A two-blade carbon propeller is held to its motor by six M5 button-head screws on a 40 mm circle. Its hub is 76 mm across and 22 mm thick. The heads are 9.5 mm across and would dig into the laminate, so their load must be spread. A 15 mm shaft stub centres the hub and stands 3 mm out of its outer face. The drive reaches 100 N m and 4,000 rpm, so the piece must be balanced by its shape. It sits in the open, in rain and spray, and comes off whenever a propeller is changed. Build 120 a year.

A round plate under all six heads makes them press on the hub as one. I cut it by laser from 6061-T6 sheet, tumble the edges smooth and anodise it against the weather.

At 70 mm across it covers nearly the whole hub and stays 3 mm inside its edge. Its net face is about 3,500 mm². Six bare heads would bear on some 290 mm², so the mean pressure on the carbon falls to a twelfth.

The plate is 4 mm thick. The shaft stub stands out 3 mm, so it ends 1 mm below the plate's face. The centre hole is 15.5 mm: the stub centres the propeller, and the plate only has to clear it. The screw holes are 5.5 mm for the same reason. Every feature repeats evenly round the axis, so the plate adds no imbalance by design.

The model, in CadQuery:

```python
"""Hub cap."""

import cadquery as cq

PROP_BORE, PROP_PCD = 15, 40
PROP_PLATE_D, PROP_PLATE_T = 70, 4
CLEARANCE = {3: 3.2, 4: 4.5, 5: 5.5, 6: 6.6, 8: 9, 10: 11}

cap = (
    cq.Workplane("XY")
    .circle(PROP_PLATE_D / 2)
    .circle(PROP_BORE / 2 + 0.25)
    .extrude(PROP_PLATE_T)
    .faces(">Z")
    .workplane(origin=(0, 0, PROP_PLATE_T))
    .polarArray(PROP_PCD / 2, 0, 360, 6)
    .hole(CLEARANCE[5])
)

result = cap
```
